The output flange of a swivel unit carries a small gripper and passes four air lines to it. All depths count from the gripper face. The 9.825 mm shaft ends 0.3 mm deep; its 2 mm key is 6 mm long, centred at 5 mm and 0.8 mm proud, and its four 1.2 mm air holes open at 4.5 mm depth, at 45 degrees to the key. A bearing shim, 13 mm across, supports the flange at 8.7 mm, and the fixed housing begins at 9 mm. The gripper has four M3 screws on an 18 mm circle, one in line with the key, 5 mm sleeves at the two square to it, and plain air holes on a 16 mm circle midway between. Two switch cams clamp in a rim groove centred at 3.2 mm, with necks 3.3 mm wide, and with feet 5 mm wide, centred at 3.4 mm, and 6 mm long between radii 12.5 and 14 mm; a separate ring with a 23 mm bore forms the groove's rear edge. Loads are 2.5 N m of torque, 3.4 N m of bending, 330 N axially and 8 bar; 600 a year.

The flange is turned from 42CrMo4, milled, drilled, broached and nickel plated. Its 9.8 mm bore presses onto the shaft with 0.025 mm of interference, which takes the 330 N pull and, over about 8 mm of length, the bending. It is pressed on with anaerobic compound, which seals the joint round the four air holes. If the key carried all 2.5 N m, its 4 mm of straight flank would see 510 / (0.8 × 4) = 160 MPa.

Only a 14 mm hub reaches back to the shim. The disc ends 0.8 mm clear of the housing.

Each air hole leans 40 degrees and runs straight from the shaft's hole to the gripper's circle. It ends in a seat 4.4 mm wide and 0.8 mm deep, where a 1 mm O-ring is squeezed 20 % against the plain gripper.

The groove widens to 28 mm diameter under its front lip, so a cam's foot can hook beneath. The rear is left open, with a 23.06 mm press seat for the ring. A gate 8 mm wide through the lip lets the 6 mm feet in.

The model, in build123d:

```python
"""Flange, about Z, its keyway toward X. The gripper face is at z = 22, and depths count from there toward -Z."""

from math import cos, radians, sin, tan
from typing import NamedTuple
from build123d import *

LEAD_IN = 0.3
BEARING_W = 5
BACK_SEAT = 8
TOOL_FACE = 22
SHIM_T = 0.3
HUB_Y = BACK_SEAT + BEARING_W + SHIM_T
HUB_BORE = 9.8
KEY_W = 2
KEYWAY_TO = 5.9
PASSAGE_ANGLES = (45, 135, 225, 315)
OUTLET_R, OUTLET_D, OUTLET_LEAN = 8, 1.5, 40            # from the tool face to the hub's bore
OUTLET_SEAT, OUTLET_DEPTH = 4.4, 0.8                    # grips an O-ring 2.5 x 1 by its outside
OUTLET_WAY_L = (OUTLET_R - HUB_BORE / 2) / sin(radians(OUTLET_LEAN))
FLANGE_D, FLANGE_BACK, HUB_D, RIM_CHAMFER = 30, 13.8, 14, 0.2
TOOL_CIRCLE, SLEEVE_D, SLEEVE_DEPTH = 18, 5, 2          # four M3, two with seats for the tool's centring sleeves
TRACK_Y, TRACK_W, TRACK_FLOOR_D = 18.8, 3.4, 24.6       # the groove in the rim
TRACK_LIP = TRACK_Y + TRACK_W / 2
UNDERCUT_D, UNDERCUT_BACK, UNDERCUT_FRONT = 28, 16, 21.2        # it widens to a T under both edges
RING_BORE, RING_PRESS = 23, 0.06                        # no tool reaches both undercuts, so the rear edge is a ring of its own
GATE_ANGLE, GATE_W, GATE_R, GATE_FILLET = 250, 8, 12.2, 1.5     # a gap in the lip lets the cams in
PITCHES = {2.5: 0.45, 3: 0.5, 5: 0.8, 6: 1}
POINT_ANGLE = 118


class Drilling(NamedTuple):
    """A hole from its mouth along a direction. Depths are to the end of the full diameter."""
    at: tuple
    along: tuple
    d: float
    depth: float
    thread: float = 0
    thread_depth: float = 0
    flat: bool = False


def tapped(at, along, thread, thread_depth, depth, pitch=None, flat=False):
    return Drilling(at, along, round(thread - (pitch or PITCHES[thread]), 2), depth, thread, thread_depth, flat)


def drill(holes):
    """Cuts the holes from the piece that is being built."""
    foot = (Align.CENTER, Align.CENTER, Align.MIN)
    for hole in holes:
        mouth = Plane(origin=hole.at, z_dir=hole.along)
        with Locations(mouth):
            Cylinder(hole.d / 2, hole.depth, align=foot, mode=Mode.SUBTRACT)
            if hole.thread:
                Cylinder(hole.thread / 2, hole.thread_depth, align=foot, mode=Mode.SUBTRACT)
        if not hole.flat:
            with Locations(mouth.offset(hole.depth)):
                Cone(hole.d / 2, 0, hole.d / 2 / tan(radians(POINT_ANGLE / 2)), align=foot, mode=Mode.SUBTRACT)


def half_section(points):
    """The sketch of a turned shape about Z, from (diameter, z) corners."""
    with BuildSketch(Plane.XZ) as sketch:
        Polygon(*[(d / 2, z) for d, z in points], align=None)
    return sketch.sketch


def band(inner, outer, middle, width):
    """The section of a groove or plain ring."""
    return half_section([(inner, middle - width / 2), (outer, middle - width / 2), (outer, middle + width / 2), (inner, middle + width / 2)])


def lead_in(at, along, d, size=LEAD_IN):
    """Chamfers the mouth of a bore."""
    with Locations(Plane(origin=at, z_dir=along)):
        Cone(d / 2 + size, d / 2, size, align=(Align.CENTER, Align.CENTER, Align.MIN), mode=Mode.SUBTRACT)


def polar(r, angle):
    return r * cos(radians(angle)), r * sin(radians(angle))


PZ = (0, 0, 1)
MZ = (0, 0, -1)


def flange_outline():
    seat, c = RING_BORE + RING_PRESS, LEAD_IN
    return [(HUB_D, HUB_Y), (HUB_D, FLANGE_BACK), (seat - 2 * c, FLANGE_BACK), (seat, FLANGE_BACK + c), (seat, UNDERCUT_BACK), (TRACK_FLOOR_D, UNDERCUT_BACK),
            (TRACK_FLOOR_D, TRACK_LIP), (FLANGE_D, TRACK_LIP), (FLANGE_D, TOOL_FACE - RIM_CHAMFER), (FLANGE_D - 2 * RIM_CHAMFER, TOOL_FACE)]


SLEEVES = [polar(TOOL_CIRCLE / 2, angle) for angle in (90, 270)]
FLANGE_HOLES = [tapped((*polar(TOOL_CIRCLE / 2, angle), TOOL_FACE), MZ, 3, TOOL_FACE - FLANGE_BACK, TOOL_FACE - FLANGE_BACK, flat=True) for angle in (0, 90, 180, 270)]
OUTLETS = [polar(OUTLET_R, angle) for angle in PASSAGE_ANGLES]
OUTLET_WAYS = [Vector(MZ).rotate(Axis.Y, OUTLET_LEAN).rotate(Axis.Z, angle) for angle in PASSAGE_ANGLES]
OUTLET_HOLES = [Drilling(tuple(Vector(x, y, TOOL_FACE - OUTLET_DEPTH) - way * OUTLET_D / 2), tuple(way), OUTLET_D, OUTLET_WAY_L + 1.5 * OUTLET_D)
                for (x, y), way in zip(OUTLETS, OUTLET_WAYS)]


def gate():
    with BuildSketch() as sketch:
        with Locations(Rot(0, 0, GATE_ANGLE) * Pos(GATE_R, 0)):
            RectangleRounded(GATE_W, GATE_W, GATE_FILLET, align=(Align.MIN, Align.CENTER))
    return sketch.sketch


with BuildPart() as part:
    revolve(half_section([(HUB_BORE, HUB_Y), *flange_outline(), (HUB_BORE, TOOL_FACE)]), Axis.Z)
    revolve(band(TRACK_FLOOR_D, UNDERCUT_D, (TRACK_Y + UNDERCUT_FRONT) / 2, UNDERCUT_FRONT - TRACK_Y), Axis.Z, mode=Mode.SUBTRACT)
    extrude(Plane.XY.offset(TRACK_LIP - 0.2) * gate(), TRACK_W, dir=PZ, mode=Mode.SUBTRACT)
    lead_in((0, 0, HUB_Y), PZ, HUB_BORE)
    with Locations((0, 0, HUB_Y)):
        Box(KEYWAY_TO, KEY_W, TOOL_FACE, align=(Align.MIN, Align.CENTER, Align.MIN), mode=Mode.SUBTRACT)
    drill([Drilling((x, y, TOOL_FACE), MZ, SLEEVE_D, SLEEVE_DEPTH, flat=True) for x, y in SLEEVES])
    drill([Drilling((x, y, TOOL_FACE), MZ, OUTLET_SEAT, OUTLET_DEPTH, flat=True) for x, y in OUTLETS])
    drill(FLANGE_HOLES + OUTLET_HOLES)

result = part.part
```
